A sprung swing arm on a tracked robot is made of two parallel plates, inner faces 60 mm apart. They need a tie, which is also what the arm's rubber buffer stops against.

Datum is the arm's pivot, with x toward the wheel and z up, the arm level. The plates have 6.6 mm holes for the tie at x = 39, z = -19. The wheel, 76 mm in diameter, turns between the plates about x = 80, z = -45. The buffer hangs from above, fixed to the hull. Its flat lower face, 25 mm across, is at z = -2, over the middle of the arm. The arm should swing up between 13° and 15° before it touches.

On a hard landing the buffer pushes on the tie with 900 N. The place is wet and full of grit. 120 a year.

A plain round post does both jobs, and meets the buffer in the same way at any angle of the arm. Its radius sets the stop: the centre rises to z = -9 at 14°, so a radius of 7 mm touches the buffer's face there. With 8 mm the arm would stop at 12.6°, too early. The 14 mm post also clears the wheel by 3.5 mm.

It is 60 mm long, with square ends that hold the plates parallel, and is tapped M6 at both ends, 15 mm deep, for screws through the plates. The middle 22 mm stay solid under the buffer. Taken as a simply supported beam, 900 N × 60/4 gives 13.5 N·m, or 50 MPa in a 14 mm section. That is low for 6061-T6, so steel would only add mass.

The post is turned from bar and anodised against the wet.

The model, in CadQuery:

```python
"""Arm stay. Drawn about its own middle, with z along the post; in the arm it lies across, from plate to plate, at x = 39, z = -19 from the pivot."""

from math import radians, tan
import cadquery as cq

WHEEL_W = 56
WHEEL_SIDE = 2
ARM_GAP = WHEEL_W + 2 * WHEEL_SIDE
STAY_D = 14
EDGE = 0.5


def tapped(size, depth):
    """A blind tapped hole down from z = 0: thread, tap drill and its point."""
    core, floor = TAP_DRILL[size], depth + 3 * PITCHES[size]
    return (
        cq.Workplane("XZ")
        .polyline([
            (0, 0),
            (size / 2, 0),
            (size / 2, -depth),
            (core / 2, -depth),
            (core / 2, -floor),
            (0, -floor - core / 2 / tan(radians(70))),
        ])
        .close()
        .revolve(360, (0, 0), (0, 1))
    )


PITCHES = {3: 0.5, 4: 0.7, 5: 0.8, 6: 1, 8: 1.25}
TAP_DRILL = {3: 2.5, 4: 3.3, 5: 4.2, 6: 5, 8: 6.8}
POST_THREAD = 15

hole = tapped(6, POST_THREAD).translate((0, 0, ARM_GAP / 2))

result = (
    cq.Workplane("XY")
    .circle(STAY_D / 2)
    .extrude(ARM_GAP / 2, both=True)
    .faces("<Z or >Z")
    .edges()
    .chamfer(EDGE)
    .cut(hole)
    .cut(hole.mirror("XY"))
)
```
